Four M4 screws hold each arm bracket to a 2.5 mm plastic wall, and they need something to screw into from inside. Datum is the arm's axis where it meets the wall's inner face.

The screws come through at ±6.3 mm across, 5.8 up, and ±7 across, 17 down. Each is surrounded by a steel sleeve, 5.5 mm across, that ends flush with the inner face, and projects 5.5 mm beyond it. Between them, centred 5.6 down, a cable plug of 15.6 × 8.2 mm must pass.

Two ribs of the body stand 30.2 mm apart, evenly about the centre, and its floor is 22.5 down. Under full lift, 117 N acts upward 341 mm outside the wall, and the bracket tips about its top edge, 15.7 up. The place is dry. 4,000 a year.

The lower two screws take most of the pull: at most 117 × 341 / 32.7 = 1,220 N, or 610 N each. Separate nuts would turn, and would be hard to reach between the ribs. One tapped plate holds all four threads in place.

I cut it by laser from 6 mm aluminium 6061-T6, then drill and tap M4. The screws engage 5.5 mm, more than their own diameter, and end inside the plate. The steel sleeves bear directly on the metal, so tightening does not crush the plastic wall.

The outline is 29.8 × 34.6 mm with 3 mm corners. It fits between the ribs with 0.2 mm at each side, which also keeps it from turning while the first screw is started.

The cable slot is 17.6 × 10.2 mm, so the plug passes with about 1 mm all round. It leaves 4.3 mm of metal to each threaded hole.

The part in CadQuery (millimetres):

```python
"""Nut plate."""

import cadquery as cq

BRACKET_SCREWS = [(-6.3, 5.8), (6.3, 5.8), (-7, -17), (7, -17)]
CABLE_SLOT = (17, 9.6, 2)
CABLE_HOLE_Z = -5.6
NUT_PLATE, NUT_PLATE_SIZE, NUT_PLATE_Z = 6, (29.8, 34.6), -5.1  # it stands between the corner's gussets


def cable_slot(more=0.0):
    return (
        cq.Workplane("XY")
        .rect(CABLE_SLOT[0] + 2 * more, CABLE_SLOT[1] + 2 * more)
        .extrude(NUT_PLATE)
        .edges("|Z")
        .fillet(CABLE_SLOT[2] + more)
    )


screw_holes = cq.Workplane("XY").pushPoints(BRACKET_SCREWS).circle(2).extrude(NUT_PLATE)

result = (
    cq.Workplane("XY")
    .rect(*NUT_PLATE_SIZE)
    .extrude(NUT_PLATE)
    .edges("|Z")
    .fillet(3)
    .translate((0, NUT_PLATE_Z, 0))
    .cut(screw_holes)
    .cut(cable_slot(0.3).translate((0, CABLE_HOLE_Z, 0)))
)
```
